Close the left wheel's gearbox in a robot vacuum, and carry the outer ends of its shafts. Places are in mm from the wheel's axle, forward and up; heights count outward from the motor's face. The case's rim is at 12.7, with bosses for 2.2 mm tapping screws at (−19.5, 13), (27, 21) and (53, −10.5). Steel gear pins of 3 mm at (22.7, −2) and 2 mm at (41.2, −0.2) end at height 15, and their gears' hubs at 12.2. The 6 mm axle ends at 12.6 in a bronze bush 6 × 9 × 4, which takes 19 N; the gear on it ends at 8.8. The whole box swings on a 4 mm pin at (63, −12). A fixed wall stands at height 17.5. Hair and dust must stay out, and grease in. 50,000 a year.

The cover is a plate of 1.8 mm in ABS, moulded, with bosses only where a shaft needs one. The bush is pressed into a blind boss 12.4 across that reaches inward to 9.2, so no hair gets at the axle from outside, and the bush stays clear of the gear.

The gear pins also locate the cover. A second round seat would fight the first as case and cover shrink differently. So the 3 mm pin has a round seat of 3.02, and the 2 mm pin a slot 2.02 wide and 2.3 long that points at the first. Lead-ins help both pins find their seats. The rims of these seats come down to 12.5 and act as thrust pads, 0.3 from the hubs.

At the pivot a sleeve with a 4.15 bore runs out to 17.2, which makes the bearing longer than the plate and keeps the arm 0.3 from the wall.

The part in build123d (millimetres):

```python
"""Left arm cover. It is drawn as the right one, with x forward, y up from the floor and z outward from the motor's face, then mirrored: in the result y points down, and the wheel's axle is at (0, -33)."""

import functools
import math
from build123d import *

THIN = 1.8
DRAFT = 0.7
SMALL_BOSS = 4.6
SMALL_PASS = 2.5
GRIP = 0.06
CASE_RIM, CASE_TOP = 12.7, 14.5
HUB_ENDS = (2.3, 12.2)
GEAR_PIN_L, ARM_PIN_START = 16, -1
PIN_PLAY, PIN_SLOT = 0.02, 0.3  # in a cover's seats: across, and along the slot of a second pin
BUSH = (6, 9, 4)
BUSH_BOSS = 12.4
SHIFT = 0.3
FIRST_STAGE, SECOND_STAGE, LAST_STAGE = (0.5, 12, 45), (0.6, 12, 50), (0.8, 12, 45)  # module, pinion, wheel
FIRST_PIN, SECOND_PIN = 2, 3
WHEEL_R = 33
AXLE = (0, WHEEL_R)
ARM_PIVOT = (63, 21)
ARM_MOTOR = (46.5, 46)
ARM_Y = 128.5
ARM_SCREWS, PIVOT_PIN, SLEEVE = ((-19.5, 46), (27, 54), (53, 22.5)), (4, 45), 8.4
HOUSING_Y = (104.4, 148)
HOUSING_WALL = 2


def tan(degrees):
    return math.tan(math.radians(degrees))


def tight(d):
    """The moulded seat that grips a pin or bush without straining by more than a hundredth."""
    return d - min(GRIP, d / 100)


def polar(r, degrees, centre=(0, 0)):
    return centre[0] + r * math.cos(math.radians(degrees)), centre[1] + r * math.sin(math.radians(degrees))


def heading(a, b):
    return math.degrees(math.atan2(b[1] - a[1], b[0] - a[0]))


def discs(points, d):
    with BuildSketch() as sketch:
        with Locations(*points):
            Circle(d / 2)
    return sketch.sketch


def belt(circles, grow=0):
    """The outline that a belt takes round circles (centre, radius), given anticlockwise."""
    circles = [(c, r + grow) for c, r in circles]
    pairs = list(zip(circles, circles[1:] + circles[:1]))
    normals = [heading(a, b) - math.degrees(math.acos((ra - rb) / math.dist(a, b))) for (a, ra), (b, rb) in pairs]
    with BuildSketch() as sketch:
        with BuildLine():
            for ((a, ra), (b, rb)), arrive, leave in zip(pairs, normals[-1:] + normals, normals):
                ThreePointArc(polar(ra, arrive, a), polar(ra, arrive + (leave - arrive) % 360 / 2, a), polar(ra, leave, a))
                Line(polar(ra, leave, a), polar(rb, leave, b))
        make_face()
    return sketch.sketch


def pad(sketches, start, end, draft=DRAFT, on=Plane.XY, mode=Mode.ADD):
    """Extrudes from start to end along the plane's normal, narrowing by the draft; walls up to 3 high go without."""
    sketches = sketches if isinstance(sketches, list) else [sketches]
    faces = [on.offset(start) * face for sketch in sketches for face in sketch.faces()]
    taper = draft if abs(end - start) > 3 or draft > DRAFT else 0
    return extrude(faces, amount=abs(end - start), dir=on.z_dir * math.copysign(1, end - start), taper=taper, mode=mode)


def pocket(sketches, mouth, floor, draft=DRAFT, on=Plane.XY):
    pad(sketches, mouth, floor, draft, on, Mode.SUBTRACT)


def holes(points, d, mouth, floor, on=Plane.XY):
    pocket(discs(points, d), mouth, floor, 0, on)


def seats(points, d, mouth, floor, lead=0.8):
    """Straight seats with a lead-in."""
    pocket(discs(points, d + 2 * lead * tan(20)), mouth, mouth + math.copysign(lead, floor - mouth), 20)
    holes(points, d, mouth, floor)


def slot_shape(at, size, grow=0):
    with BuildSketch() as sketch:
        with Locations(at):
            SlotOverall(size[0] + 2 * grow, size[1] + 2 * grow)
    return sketch.sketch


def centres(stage):
    module, pinion, wheel = stage
    return module * (pinion + wheel) / 2


def tip_r(stage, wheel=True):
    module, pinion, teeth = stage
    return module * (teeth / 2 + 1 - SHIFT if wheel else pinion / 2 + 1 + SHIFT)


def meeting(a, ra, b, rb, side):
    """The place that lies ra from a and rb from b."""
    d = math.dist(a, b)
    return polar(ra, heading(a, b) + side * math.degrees(math.acos(min((ra**2 + d**2 - rb**2) / (2 * ra * d), 1))), a)


SECOND_AT = polar(centres(LAST_STAGE), -5, AXLE)
FIRST_AT = meeting(SECOND_AT, centres(SECOND_STAGE), ARM_MOTOR, centres(FIRST_STAGE), -1)
GEAR_ROOM = THIN + 0.8  # from the tips of the teeth to the outside of a case
LUG = SMALL_BOSS / 2 + 0.9  # round a case's screw
ARM_HULL = [(AXLE, tip_r(LAST_STAGE) + GEAR_ROOM), (SECOND_AT, tip_r(SECOND_STAGE) + GEAR_ROOM), (ARM_PIVOT, SLEEVE / 2 + 0.6), (ARM_MOTOR, 13.6), *[(at, LUG) for at in ARM_SCREWS]]


def convex(circles, grow=0):
    """A belt round circles in any order, each taken wherever it stands out."""
    reach = lambda circle, a: circle[1] + circle[0][0] * math.cos(math.radians(a)) + circle[0][1] * math.sin(math.radians(a))
    outermost = [max(circles, key=lambda circle: reach(circle, a)) for a in range(360)]
    return belt([circle for circle, before in zip(outermost, outermost[-1:] + outermost) if circle != before], grow)


def gear_cover(hull, screws, pins, start=0):
    """Plate with blind seats for the pins, which also locate it: the first is round, a second is a slot that points to it."""
    mouth, floor, lead = HUB_ENDS[1] + 0.3, start + GEAR_PIN_L + 0.05, 0.8
    pad(convex(hull, -0.15), CASE_RIM, CASE_TOP)
    holes(screws, SMALL_PASS, CASE_RIM, CASE_TOP)
    for at, d in pins:
        pad(discs([at], d + 3), CASE_TOP, start + GEAR_PIN_L + 1)
        pad(discs([at], d + 3), CASE_RIM, mouth)
    (datum, d), *others = pins
    seats([datum], d + PIN_PLAY, mouth, floor, lead)
    for at, d in others:
        slot = lambda grow: Pos(*at) * Rot(Z=heading(datum, at)) * slot_shape((0, 0), (d + PIN_SLOT, d + PIN_PLAY), grow)
        pocket(slot(lead * tan(20)), mouth, mouth + lead, 20)
        pocket(slot(0), mouth, floor, 0)


def bush_seat(at, mouth, way, blind=False):
    """Boss with a shoulder for a bush that goes in from mouth, along way."""
    shoulder = mouth + way * (BUSH[2] - 0.2)
    end = shoulder + way * (1.5 if blind else 1.2)
    pad(discs([at], BUSH_BOSS), *((end, mouth) if blind else (mouth, end)))
    seats([at], tight(BUSH[1]), mouth, shoulder, 1)
    if not blind:
        holes([at], BUSH[0] + 0.6, shoulder, end)


ARM_PINS = [(SECOND_AT, SECOND_PIN), (FIRST_AT, FIRST_PIN)]
ARM_ENDS = (HOUSING_Y[0] + HOUSING_WALL + 0.3 - ARM_Y, HOUSING_Y[1] - HOUSING_WALL - 0.3 - ARM_Y)
COVER_BUSH = CASE_TOP - 1.5 - BUSH[2]


@functools.cache
def make_right_arm_cover():
    with BuildPart() as part:
        gear_cover(ARM_HULL, ARM_SCREWS, ARM_PINS, ARM_PIN_START)
        bush_seat(AXLE, COVER_BUSH + 0.2, 1, blind=True)
        pad(discs([ARM_PIVOT], SLEEVE), CASE_TOP, ARM_ENDS[1])
        seats([ARM_PIVOT], PIVOT_PIN[0] + 0.15, ARM_ENDS[1], CASE_RIM, 1.6)
    return part.part


shape = make_right_arm_cover()

with BuildPart() as part:
    add(shape)
    mirror(about=Plane.XZ, mode=Mode.REPLACE)

result = part.part
```
